As a damper's rod goes in, its oil needs somewhere to go; this part closes that store, a smooth 15 mm bore in anodised aluminium, with oil on one side and a spring on the other. From the bore's closed end, a 4.2 mm oil passage opens in the wall, centred 2.5 mm down, which the seal must never cross, and a cup's rim ends the travel at 46 mm; at least 36 mm of travel has to remain. The spring is 10 mm inside and 12.4 mm outside and keeps the oil at about 1.3 to 3.1 bar, the part moves 22 mm at a full bend of the knee, and while the damper is filled an M2 rod from the spring's side holds it still. We need 1,000 a year.

At 3 bar the load is about 55 N, so strength hardly matters; sliding does. Acetal runs in an anodised bore without scoring it, and is turned from bar.

The body is 14.88 mm across and 7 mm long, with a groove 2.65 mm wide for an 11.5 × 2 mm O-ring. On the oil side a pip stands 2.5 mm high. When it touches the closed end, the groove's edge is 4.67 mm from that end, and the passage ends at 4.6 mm, so the seal stays just clear and oil can still get in.

Body and pip take 9.5 of the 46 mm, which leaves 36.5 mm of travel. On the other side an 8 mm spigot, 4 mm long, keeps the spring near the middle. It is tapped M2, 6 mm deep, for the filling rod.

The model, in FreeCAD:

```python
"""Compensator piston. z runs toward the bore's closed end, which lies at z = 86; the pip is drawn 6 mm short of it."""

import FreeCAD as App
import Part
from FreeCAD import Vector

LEAD = 0.4  # lead-in chamfer
DRILL_POINT = 0.3  # length of a drill's point, in diameters

STORE_D = 15
FLOAT_Z = 70.5
FLOAT_H = 7
FLOAT_PIP = 2.5
FLOAT_SPIGOT = 4


def turned(profile):
    """Revolves corners (radius, z) about z."""
    points = [Vector(r, 0, z) for r, z in profile]
    face = Part.Face(Part.makePolygon(points + points[:1]))
    return face.revolve(Vector(0, 0, 0), Vector(0, 0, 1), 360)


def band(r, z0, z1):
    """Profile of a diameter with a chamfer at each end."""
    return [(r - LEAD, z0), (r, z0 + LEAD), (r, z1 - LEAD), (r - LEAD, z1)]


def groove(r0, r1, z, width):
    return turned([(r0, z - width / 2), (r1, z - width / 2), (r1, z + width / 2), (r0, z + width / 2)])


def tapped(z, size, thread, pitch):
    """What a tapped hole up from z takes out."""
    d = round(size - pitch + 0.01, 1)
    depth = thread + 2 * pitch
    return turned([
        (0, z),
        (size / 2, z),
        (size / 2, z + thread),
        (d / 2, z + thread),
        (d / 2, z + depth),
        (0, z + depth + DRILL_POINT * d),
    ])


top, end = FLOAT_Z + FLOAT_H, FLOAT_Z - FLOAT_SPIGOT
spigot = turned([(0, end), *band(4, end, top + FLOAT_PIP), (0, top + FLOAT_PIP)])
piston = turned([(0, FLOAT_Z), *band(STORE_D / 2 - 0.06, FLOAT_Z, top), (0, top)])
piston = piston.fuse(spigot).removeSplitter()
piston = piston.cut(groove(STORE_D / 2 - 1.75, STORE_D, FLOAT_Z + FLOAT_H / 2, 2.65))
piston = piston.cut(tapped(end, 2, 6, 0.4))

result = piston.removeSplitter()
Part.show(result)
```
